- Stiffens one edge of a cabinet's door opening, stops the door and gives hinges or lock their hold. One design must serve left and right edges, front and rear.
- Datum: opening's middle, heights from the floor. The opening's edge is at x = 220 mm.
- It is fixed behind the cabinet's 2 mm skin, which starts to curve at x = 260. Height available: 232 to 830.
- Hinges at 436 and 752: M4 screws at x = 231, 9 mm above and below each. On the door's back, nuts of 8 mm across stand at x = 209, at the same heights.
- One door has a folded lower edge at 365 to 367, 14 mm deep. The other door has its own at 232 to 234, and both have a folded upper edge at 829 to 831, all as deep and with 2 mm inside radius.
- A panel below it takes M3 screws at x = 212, heights 253 and 332.
- The lock's cam reaches x = 216 and leaves 3.6 mm behind the skin.
- The door weighs up to 5 kg.
- 240 a year.

A flat strip is enough: a 5 kg door pulls its upper hinge with only about 5 x 9.81 x 220 / 316 = 34 N. S235, 3 mm thick, is laser-cut and welded behind the skin. It leaves the lock's cam 0.6 mm of play and holds M3 threads and M4 clinch nuts.

The strip runs from x = 205 to 253 and from 240 to 824 high. The 15 mm inside the opening stop the door and catch the cam; the 33 mm behind the skin end before its curve.

Notches keep the lip clear of what the door carries: 30 mm high at each hinge, for the nuts, and 11 mm high at 361 to 372, for the folded edge.

With no bends and only through holes, it can be turned over for the opposite edge. Each one therefore has all the holes, though only the hinge side gets clinch nuts.

The part in CadQuery (millimetres):

```python
"""Front jamb, laid flat: x from the opening's middle, y the height from the floor, z from the middle of its thickness."""

import cadquery as cq

JAMB_T, JAMB_LIP, JAMB_BACK, JAMB_Z = 3, 15, 33, (240, 824)
FRONT_HALF, FRONT_DOOR_Z = 220, (365, 831)
FRONT_HINGE_Z = (436, 752)
FRONT_PANEL_SCREWS = [(x, z) for x in (-212, 212) for z in (253, 332)]


class DOOR_HINGE:
    across, along = 11, 9


CLINCH = {3: (4.2, 6.3, 1.5), 4: (5.4, 7.9, 2)}  # hole, body, height


def block(x, y, z):
    size = (x[1] - x[0], y[1] - y[0], z[1] - z[0])
    return cq.Workplane("XY").box(*size, centered=False).translate((x[0], y[0], z[0]))


def both(half):
    return -half, half


lip = FRONT_HALF - JAMB_LIP
hinge_screws = [(FRONT_HALF + DOOR_HINGE.across, z + y) for z in FRONT_HINGE_Z for y in both(DOOR_HINGE.along)]

jamb = block((lip, FRONT_HALF + JAMB_BACK), JAMB_Z, both(JAMB_T / 2))
jamb = jamb.cut(block((lip, FRONT_HALF + 1), (FRONT_DOOR_Z[0] - 4, FRONT_DOOR_Z[0] + 7), both(JAMB_T)))
for z in FRONT_HINGE_Z:
    jamb = jamb.cut(block((lip, FRONT_HALF - 6), (z - 15, z + 15), both(JAMB_T)))

jamb = (
    jamb.faces(">Z").workplane(origin=(0, 0, 0))
    .pushPoints(hinge_screws).hole(CLINCH[4][0])
    .faces(">Z").workplane(origin=(0, 0, 0))
    .pushPoints(FRONT_PANEL_SCREWS[2:]).hole(3)
)

result = jamb
```
